- Upper body shell of a camera drone: keeps rain off engine, batteries and electronics, and lifts off for service.
- Datum: seam plane with the lower shell, on the centre line; y runs aft.
- Seam outline, half: (0, -441), (66, -436), (109, -395), (123, -300), (130, -166), (130, 40), (126, 188), (105, 302), (41, 369), (0, 374).
- Inside: a fan cover 112 mm across reaches z = 91 at y = 150; batteries reach z = 38, out to x = ±103.
- Frame screw points, at about (±75, -369, 58), (±128, 146, 9) and (±36, 344, 25), take cups 9 mm across.
- On top, at y = -2: a flat seat for a satellite receiver 120 mm across, with three screws on an 84 mm circle and a lead in the middle.
- A front panel (y = -406 to -72) and two side louvres are bonded in from inside.
- The engine's fan draws 0.05 kg/s, partly past the front arms at y = -172 to -82.
- 100 a year, -20 to 40 °C.

A shell 815 mm long and 260 mm wide would need a very large injection mould, too much for 100 a year. I vacuum form it from PC-ABS with a 1.4 mm wall and paint it.

Forming sets the shape. Every section lies inside the one below it, so the shell lifts off its tool. The sides rise from the seam to a shoulder and then to the roof, which is nearly flat 130 mm above the seam where the receiver sits. Nearly is not enough: at the rear edge of the receiver's seat, the roof's curve has fallen 2.5 mm. So I form a level land into the roof, 120 mm across, centred on y = -2 and 130 mm above the seam. Its flank slopes down to the roof at 45°, so it lifts off the tool too.

Forming cannot make openings, so they are routed afterwards: one from above for the front panel, and one on each side for a louvre. A notch 13 mm high in each side of the rim lets air in over the front arms. The holes are drilled in a jig: six of 9.1 mm for the screw cups, which spread the load of the screw heads over the thin wall, then three of 3.4 mm and one of 10 mm for the receiver.

The part in FreeCAD (millimetres):

```python
"""Canopy. The seam plane, from which the brief measures heights, lies at z = 32 here."""

import math

import FreeCAD as App
import Part
from FreeCAD import Vector

SEAM = 32
WALL = 1.4
NOSE, TAIL, HALF_WIDTH = -441, 374, 130
PLAN = [(0, -441), (34, -441), (67, -438), (95, -426), (110, -398), (117, -355), (123, -300), (127, -245), (129, -200), (130, -165), (130, -135), (130, -100),
        (130, -40), (130, 40), (130, 120), (127, 190), (121, 250), (107, 304), (81, 349), (42, 372), (0, 375)]
ROOF_TOP = 162
ROOF = [(-500, 38), (-440, 64), (-380, 90), (-320, 113), (-260, 132), (-200, 147), (-140, 157), (-80, 162), (-20, 162), (40, 162), (100, 155), (160, 142), (220, 124), (280, 101),
        (340, 73), (400, 42), (460, 10)]
CANOPY_RINGS = [(0, 0, 0, 0, 0), (1, 1, 0.5, 1, 0.14), (2.5, 2, 1.5, 3, 0.29), (6, 14, 3, 9, 0.39), (10, 27, 5, 16, 0.46), (21, 35, 11, 24, 0.67), (34, 42, 20, 33, 0.88),
                (42, 47, 29, 43, 0.97), (55, 58, 50, 65, 0.988), (66, 67, 110, 115, 0.998), (75, 75, 200, 190, 1), (83, 83, 300, 275, 1), (92, 92, 390, 345, 1)]
CABIN_FROM, CABIN_TO = -430, -230  # the shoulder grows out of the bonnet here
PANEL = [(-53, -406), (53, -406), (60, -72), (-60, -72)]
PANEL_R = 22
LOUVRE, LOUVRE_R = [(-84, 103), (76, 101), (92, 144), (-110, 147)], 9  # from the side
NOTCH_R = 4.5
CANOPY_NOTCHES = [(-172, -82, 45)]  # from y, to y, as far as z
SHELL_CUPS = [(75, -369, 90), (128, 146, 41), (36, 344, 57)]
CUP_D = 9
PUCK_Y = -2
PUCK_SCREWS_R = 42
LAND_D, LAND_H = 120, 8  # the receiver's level land, and how far its flank reaches down into the roof
Z = Vector(0, 0, 1)


def rod(a, b, d):
    return Part.makeCylinder(d / 2, (b - a).Length, a, b - a)


def bore(at, out, d, depth):
    return rod(at + out * 0.5, at - out * depth, d)


def circle(r, angles, z):
    return [Vector(r * math.cos(math.radians(a)), r * math.sin(math.radians(a)), z) for a in angles]


def prism(points, r, along):
    """The polygon extruded, with its corners rounded."""
    block = Part.Face(Part.makePolygon([*points, points[0]])).extrude(along)
    corners = [e for e in block.Edges if e.tangentAt(e.FirstParameter).cross(along).Length < 1e-6]
    return block.makeFillet(r, corners)


def blend(points, t):
    """The point at t on the smooth curve that the points steer; t counts them."""
    i = min(max(int(t), 0), len(points) - 2)
    u = t - i
    run = [[2 * a - b for a, b in zip(points[0], points[1])], *points, [2 * a - b for a, b in zip(points[-1], points[-2])]]
    weights = ((1 - u) ** 3, 3 * u**3 - 6 * u**2 + 4, -3 * u**3 + 3 * u**2 + 3 * u + 1, u**3)
    return [sum(w * p[k] for w, p in zip(weights, run[i:i + 4])) / 6 for k in range(len(points[0]))]


OUTLINE = [*PLAN[::-1], *((-x, y) for x, y in PLAN[1:-1])]  # once round from the tail
ROUND = [*OUTLINE[-2:], *OUTLINE, *OUTLINE[:3]]


def drawn_in(u, fore, aft, nose, tail, start, end):
    """The outline's point u, drawn in at the nose, the tail and the side; the side's inset goes over from fore to aft between start and end."""
    x, y = blend(ROUND, u + 2)
    y += (nose * (TAIL - y) - tail * (y - NOSE)) / (TAIL - NOSE)
    t = min(max((y - start) / (end - start), 0), 1)
    return x * (1 - (fore + (aft - fore) * t * t * (3 - 2 * t)) / HALF_WIDTH), y


def canopy_point(u, v):
    *insets, share = blend(CANOPY_RINGS, v)
    x, y = drawn_in(u, *insets, CABIN_FROM, CABIN_TO)
    roof = blend(ROOF, (y - ROOF[0][0]) / (ROOF[1][0] - ROOF[0][0]))[1]
    return Vector(x, y, SEAM + share * (roof - SEAM))


def on_shell(u, v):
    """A point of the skin, and its outward normal."""
    along_v = canopy_point(u, v + 0.01) - canopy_point(u, v - 0.01)
    along_u = canopy_point(u + 0.01, v) - canopy_point(u - 0.01, v)
    return canopy_point(u, v), along_v.cross(along_u).normalize()


def skin_ring(v, depth):
    last = len(CANOPY_RINGS) - 1
    ring = [on_shell(i * len(OUTLINE) / 64, v) for i in range(64)]
    points = [p - n * depth for p, n in ring]
    return [Vector(p.x, p.y, {0: SEAM, last: ROOF_TOP - depth}.get(v, p.z)) for p in points]


def closed_curve(points):
    curve = Part.BSplineCurve()
    curve.interpolate(Points=points, PeriodicFlag=True, Parameters=[float(i) for i in range(len(points) + 1)])
    return Part.Wire([curve.toShape()])


def skin(depth=0):
    """The solid under the canopy's skin, or under a face that lies so deep inside it."""
    rings = [closed_curve(skin_ring(j / 2, depth)) for j in range(2 * len(CANOPY_RINGS) - 1)]
    return Part.makeLoft(rings, True, False, False, 8)  # solid, smooth, open, up to degree 8


def cup_seat(near):
    """The plane that touches the skin nearest to a point."""
    away = lambda uv: (canopy_point(*uv) - Vector(*near)).Length
    best, step = min(((u, v) for u in range(len(PLAN)) for v in range(len(CANOPY_RINGS) - 1)), key=away), 0.5
    while step > 0.002:
        best, step = min(((best[0] + i * step, best[1] + j * step) for i in (-1, 0, 1) for j in (-1, 0, 1)), key=away), step * 0.7
    return on_shell(*best)


def cup_bores():
    left = [cup_seat(p) for p in SHELL_CUPS]
    return [bore(Vector(s * p.x, p.y, p.z), Vector(s * n.x, n.y, n.z), CUP_D + 0.1, WALL + 1.5) for p, n in left for s in (1, -1)]


PUCK_SCREWS = circle(PUCK_SCREWS_R, (90, 210, 330), ROOF_TOP)
ROOF_HOLES = [*(bore(p + Vector(0, PUCK_Y, 0), Z, 3.4, WALL + 1) for p in PUCK_SCREWS), bore(Vector(0, PUCK_Y, ROOF_TOP), Z, 10, WALL + 1)]


def notch(y0, y1, z):
    """A notch in a shell's rim, seen from the side."""
    past = SEAM + math.copysign(3 * NOTCH_R, SEAM - z)
    return [(y0, z), (y1, z), (y1, past), (y0, past)]


def side_cuts(points, r, sides=(1, -1)):
    return [prism([Vector(s * 60, y, z) for y, z in points], r, Vector(s * 80, 0, 0)) for s in sides]


def landed_skin(depth=0):
    """The canopy's skin with the receiver's land on it. The crown all but touches the land's plane, so it is cut away first."""
    top, r = Vector(0, PUCK_Y, ROOF_TOP - depth), LAND_D / 2 - depth * math.tan(math.radians(22.5))  # keeps the wall even round the land's edge
    crown = rod(top - Z * (LAND_H / 2), top + Z * (LAND_H / 2), 2 * r - 2)
    land = Part.makeCone(r, r + LAND_H, LAND_H, top, -Z)
    return skin(depth).cut(crown).fuse(land).removeSplitter()


canopy = landed_skin().cut(landed_skin(WALL))

openings = [prism([Vector(x, y, 50) for x, y in PANEL], PANEL_R, Z * 120), *side_cuts(LOUVRE, LOUVRE_R)]
for n in CANOPY_NOTCHES:
    openings += side_cuts(notch(*n), NOTCH_R)
canopy = canopy.cut(openings)

result = canopy.cut(cup_bores() + ROOF_HOLES)
Part.show(result)
```
